- Key-turned core of a window winder's lock: locked, child-safe, free, a quarter turn apart. 60,000 a year.
- Depths from the housing's face. Barrel: 13.1 mm bore, depth 2 to 18.5. A half ring at its front, radius 7.9 to depth 4, ends 3.3 mm below the axis and limits the turn.
- An 8 mm clip, 1 mm thick, sits behind the barrel.
- Front: a 0.4 mm cap, 16.5 mm across, is rolled over the head.
- Key blade 2 × 6 mm, to depth 17.3. Five wafers, 1 × 6 mm, from depth 5.5 every 2.5 mm, each with a 2 mm spring 4.1 mm off the axis, on alternate sides.
- A sprung plate, depth 22.9 to 24.9, rides 6.5 mm from the axis. Locked, it must move in 2 mm.
- A bar, from depth 25.4, must be drawn 4.4 mm along the sill for "free", against up to 180 N.

One casting does the work of key core, cam and crank. It is zinc, die-cast across its axis, so that the die halves themselves form the five wafer slots. Slides core the keyway and the pin.

The body is 13 mm across. A lug 6.5 mm wide behind the head swings in the barrel's half ring and stops at 90° each way. The head is 15.7 mm across and narrows behind, so the cap's rim has something to grip. Behind the barrel is the clip's groove.

The tail stays round at 6.5 mm radius, which holds the sprung plate out. One flat, 2 mm deep, lets it in when locked.

A 3 mm pin on the end, 3.4 mm off the axis, draws the bar. It starts 30° round, so a quarter turn moves it 3.4 × (sin 30° + cos 30°) = 4.6 mm, which leaves 0.2 mm of play. The bar bears about 1.6 mm from the pin's root: 180 × 1.6/2.65 = 109 MPa.

The model, in CadQuery:

```python
"""Lock plug. Head, stop lug, wafer slots, clip groove, a cam with one flat for the lock plate, and a crank pin that draws the restrictor back."""

import math

import cadquery as cq

PLAY = 0.2
LOCK_D = 16.5
LOCK_CAP_T = 0.4
LOCK_PROUD = 0.6
CRIMP, CRIMP_AT = 0.3, 0.9
PLUG_D = 13
PLUG_HEAD = 2
BARREL_END = 18.5
CLIP_D = 8
CAM_END = 24.7
PIN_END = 27.2
THROW, PIN_ANGLE, PIN_D, PAWL_LIFT = 3.4, 30, 3, 2
WAFER_R, WAFER_W, WAFER_T, WAFER_LIFT, WAFER_FIRST, WAFER_PITCH = 6.4, 6, 1, 1.2, 5.5, 2.5
WAFER_SPRING_X = 4.1
WAFER_SPRING_TOP = 1.8
KEY_W = 6
KEY_T = 2
BITTING = ["Middle", "Low", "High", "Middle", "Low"]
GROOVE_R = WAFER_R + WAFER_LIFT
PIN_AT = (THROW * math.sin(math.radians(PIN_ANGLE)), -THROW * math.cos(math.radians(PIN_ANGLE)))
WAFERS = [(-WAFER_FIRST - k * WAFER_PITCH, (-1) ** k) for k in range(len(BITTING))]  # place, and side of the spring


def flared(plane, origin, width, height, length, draft=0.6):
    """A rectangular prism that widens along its length by the draft angle on each side."""
    spread = 2 * abs(length) * math.tan(math.radians(draft))
    return (
        cq.Workplane(plane, origin=origin)
        .rect(width, height)
        .workplane(offset=length)
        .rect(width + spread, height + spread)
        .loft()
    )


def keyway():
    return flared("XY", (0, 0, 1 - BARREL_END), KEY_T + 0.15, KEY_W + 0.15, BARREL_END)


r, head, face, groove = PLUG_D / 2, LOCK_D / 2 - LOCK_CAP_T, LOCK_PROUD - LOCK_CAP_T, BARREL_END + 0.1
plug = (
    cq.Workplane("XZ")
    .polyline([(0, face), (head, face), (head, -CRIMP_AT), (head - CRIMP, 0.3 - PLUG_HEAD), (head - CRIMP, 0.1 - PLUG_HEAD), (r, 0.05 - PLUG_HEAD), (r, PLAY - groove), (CLIP_D / 2, -groove),
               (CLIP_D / 2, -groove - 1.05), (r, -groove - 1.05 - PLAY), (r, -CAM_END), (0, -CAM_END)])
    .close()
    .revolve(360, (0, 0, 0), (0, 1, 0))
    .faces(">Z")
    .edges()
    .fillet(0.8)
)

# stop lug
lug = (
    cq.Workplane("XY", origin=(0, 0, -1))
    .circle(GROOVE_R + 0.1)
    .extrude(1.2 - 2 * PLUG_HEAD)
    .intersect(cq.Workplane("XY").box(WAFER_W + 0.5, LOCK_D, LOCK_D, centered=(True, False, True)))
)
plug = plug.union(lug)

# cam flat
flat = cq.Workplane("XY").box(PLUG_D, r, 10).translate((0, PAWL_LIFT - r - r / 2, -groove - 0.5 - 5))
plug = plug.cut(flat)

# crank pin
pin = cq.Workplane("XY", origin=(PIN_AT[0], PIN_AT[1], -CAM_END)).circle(PIN_D / 2).extrude(CAM_END - PIN_END)
plug = plug.union(pin)

# wafer slots
for z, side in WAFERS:
    for length in (r, -r):
        plug = plug.cut(flared("ZX", (0, 0, z), WAFER_T + 0.15, WAFER_W + 0.15, length))

# spring pockets
for z, side in WAFERS:
    plug = plug.cut(flared("XZ", (side * (WAFER_SPRING_X - 0.05), WAFER_SPRING_TOP, z), 2.3, 2.15, PLUG_D))

plug = plug.cut(keyway())

result = plug
```
